- Seals the swinging vane of a pneumatic actuator on all sides and softens its landing at both ends of the swing.
- Datum: shaft axis and chamber middle, z = 0.
- Carrier: steel vane 6 thick, root fillets R10.5, to radius 26.3 and z ±18.8, on a 27 hub that steps down to 24 from z ±18.8 to ±21.3.
- Runs against a 57 bore and end walls at z ±21, corners R3. At z = 0 the bore is 0.4 wider in radius, tapering out by z ±3. Each end wall has a 24.6 hole round the shaft.
- The shaft may shift lengthways by up to 0.4.
- Flat stops meet it 5 mm from the vane's mid-plane, 15 to 22 from the axis and on ribs beyond, with 600 N.
- A fixed seal slides on the hub between the end walls.
- Up to 1.0 MPa from either side; must start at 0.15 MPa. Greased once; 5 to 60 °C. 20,000 a year.

Air must not pass the tip, the ends or behind the hub, yet drag must stay low. Nitrile of 70 Shore A, cured on the primed steel, leaves no path under the seal.

Two lips 4.4 apart face the two pressures. Each is upright toward its air and sloped at 45° behind, with a round R0.4 crest. They are squeezed 0.25 at the bore. At the end walls it is 0.55, so that 0.15 remains after the worst shift, less the rubber's shrinkage. The crest line bulges by 0.4 at mid-length to fill the bore's widened mouth.

A ring on each hub end closes the gap to the end wall with a crest only 0.3 wide, squeezed 0.5. Pads up to 2 thick on both flanks take the landing: 600 N over about 270 mm² is 2.2 MPa.

The mould parts between the lips. Sleeves form the hub rings, so no flash crosses the fixed seal's track.

The model, in build123d:

```python
"""Vane seal. Rubber bonded round the vane: two lips, a cushion on each flank and a ring on each end of the hub"""

from math import radians, sqrt, tan
from build123d import *

BOSS_Z = 35
LEAD_IN = 0.3
BORE_D, CHAMBER_Z, CHAMBER_R = 57, 21, 3  # 13.2 cm3 a radian
BORE_LEAD, BORE_LEAD_LENGTH = 0.4, 3  # the mouth is wider than the seals, and both are crowned to fill it
BEARING_BORE = 12
BEARING_W = 6
BEARING_Z = 25
SHAFT_D = BEARING_BORE - 0.02  # 12 g6 once it is plated
SHORT_D = 11.9
LONG_TIP, SHORT_TIP = BOSS_Z + 39.5, BOSS_Z + 19.5
LONG_CHAMFER, SHORT_CHAMFER = 1, 0.4
JOURNAL_Z = BEARING_Z + BEARING_W + 1
UNDERCUT_D, UNDERCUT_W = 11.6, 1  # run-out for the grinding wheel
END_FLOAT = 0.1  # so that the body screws never load the bearings
SHOULDER_D, SHOULDER_Z = 15, BEARING_Z - END_FLOAT / 2
COLLAR_D, COLLAR_Z, COLLAR_CHAMFER = 20.2, 24.7, 0.5
HUB_D, HUB_Z = 27, 21.3  # the stopper seal's track, polished to Ra 0.2
REBATE_D = 24  # seat of the rubber rings
VANE_T, VANE_R, VANE_Z, VANE_ROOT_R, VANE_CHAMFER = 6, 26.3, 18.8, 10.5, 0.5
LIP_SQUEEZE, LIP_R, LIP_PITCH, LIP_SLOPE = 0.25, 0.4, 4.4, 45  # round crests, upright toward the air and buttressed behind
LIP_END_SQUEEZE = 0.55  # more than at the bore, so that the lips stay on both end walls when thrust shifts the rotor
RING_SQUEEZE, RING_LAND = 0.5, 0.3  # the narrow crest on each end of the hub
SEAL_GAP = 0.5  # between the rubber's back and the end walls
CUSHION_T, CUSHION_FROM, CUSHION_WRAP, CUSHION_R = 10, 16, 0.7, 0.5  # 2 of rubber on each flank


def slope(degrees):
    return tan(radians(degrees))


def corner(sketch, x, y):
    """The sketch's vertex nearest to a point."""
    return sketch.vertices().sort_by_distance((x, y, 0))[0]


def vane_outline(stock=0):
    """Section of hub and vane; the vane runs on past its turned tip."""
    with BuildSketch() as outline:
        Circle(HUB_D / 2 + stock)
        Rectangle(BORE_D / 2 + stock, VANE_T + 2 * stock, align=(Align.MIN, Align.CENTER))
        fillet([corner(outline, HUB_D / 2, side * VANE_T / 2) for side in (1, -1)], VANE_ROOT_R - stock)
    return outline.sketch


def shaft_steps():
    """(radius, z) from the vane's tip to the bearing journal, the same toward both ends."""
    collar = COLLAR_D / 2
    return [(VANE_R, VANE_Z - VANE_CHAMFER), (VANE_R - VANE_CHAMFER, VANE_Z), (REBATE_D / 2, VANE_Z), (REBATE_D / 2, HUB_Z),
            (collar, HUB_Z), (collar, COLLAR_Z - COLLAR_CHAMFER), (collar - COLLAR_CHAMFER, COLLAR_Z), (SHOULDER_D / 2, COLLAR_Z),
            (SHOULDER_D / 2, SHOULDER_Z), (UNDERCUT_D / 2, SHOULDER_Z), (UNDERCUT_D / 2, SHOULDER_Z + UNDERCUT_W), (SHAFT_D / 2, SHOULDER_Z + UNDERCUT_W)]


def plain_shaft():
    """Shaft, hub and vane before flats and keyway."""
    long_end = [(SHAFT_D / 2, LONG_TIP - LONG_CHAMFER), (SHAFT_D / 2 - LONG_CHAMFER, LONG_TIP), (0, LONG_TIP)]
    short_end = [(SHAFT_D / 2, JOURNAL_Z), (SHORT_D / 2, JOURNAL_Z + LEAD_IN), (SHORT_D / 2, SHORT_TIP - SHORT_CHAMFER),
                 (SHORT_D / 2 - SHORT_CHAMFER, SHORT_TIP), (0, SHORT_TIP)]
    with BuildPart() as shaft:
        with BuildSketch(Plane.XZ):
            Polygon(*[(r, -z) for r, z in reversed(shaft_steps() + short_end)], *shaft_steps(), *long_end, align=None)
        revolve(axis=Axis.Z)
        extrude(vane_outline(), LONG_TIP, both=True, mode=Mode.INTERSECT)
    return shaft.part


def seal_crest(inner, outer, end):
    """The line of a seal along one end wall, the bore with its lead-ins, and the other end wall, as (radius, z)."""
    half = [(inner, end), (outer, end), (outer, BORE_LEAD_LENGTH)]
    with BuildLine() as crest:
        Polyline(*half, (outer + BORE_LEAD, 0), *[(r, -z) for r, z in reversed(half)])
        fillet([corner(crest, outer, z) for z in (end, -end)], CHAMBER_R + end - CHAMBER_Z)
    return Wire(crest.edges())


def lip_section():
    """Two lips on their back, across the vane; their crests stand at y = 0."""
    back, flank = -LIP_END_SQUEEZE - SEAL_GAP, LIP_PITCH / 2 + LIP_R
    peak = LIP_R / slope((90 - LIP_SLOPE) / 2) - LIP_R
    half = [(VANE_T / 2, -CHAMBER_R), (VANE_T / 2, back), (flank, back), (flank, peak), (flank - (peak - back) / slope(LIP_SLOPE), back)]
    with BuildSketch() as section:
        Polygon(*half, *[(-x, y) for x, y in reversed(half)], align=None)
        fillet(section.vertices().group_by(Axis.Y)[-1], LIP_R)
    return section.sketch


def hub_ring():
    """The rubber ring in the rebate of one end of the hub. Its crest closes the corner under the stopper seal."""
    inner, outer, crest, back = REBATE_D / 2, HUB_D / 2, CHAMBER_Z + RING_SQUEEZE, CHAMBER_Z - SEAL_GAP
    with BuildPart() as ring_part:
        with BuildSketch(Plane.XZ):
            Polygon((inner, VANE_Z), (outer, VANE_Z), (outer, crest), (outer - RING_LAND, crest),
                    (outer - RING_LAND - (crest - back) / slope(LIP_SLOPE), back), (inner, back), align=None)
        revolve(axis=Axis.Z)
    return ring_part.part


tip, end = sqrt((BORE_D / 2 + LIP_SQUEEZE) ** 2 - (LIP_PITCH / 2) ** 2), CHAMBER_Z + LIP_END_SQUEEZE
path = Plane.XZ * seal_crest(REBATE_D / 2, tip, end)
section = Plane((REBATE_D / 2, 0, end), x_dir=(0, 1, 0), z_dir=(1, 0, 0)) * lip_section()
with BuildPart() as cushion, Locations((CUSHION_FROM, 0, 0)):
    Box(VANE_R + CUSHION_WRAP - CUSHION_FROM, CUSHION_T, 2 * (VANE_Z + CUSHION_WRAP), align=(Align.MIN, Align.CENTER, Align.CENTER))
    fillet(cushion.edges(), CUSHION_R)
with BuildPart() as seal:
    sweep(section, path, transition=Transition.RIGHT)
    Cylinder(HUB_D / 2 - RING_LAND / 2, 4 * CHAMBER_Z, mode=Mode.SUBTRACT)
    add(cushion.part)
    add(plain_shaft(), mode=Mode.SUBTRACT)
    with Locations(Rot(0, 0, 0), Rot(180, 0, 0)):
        add(hub_ring())

result = seal.part
```
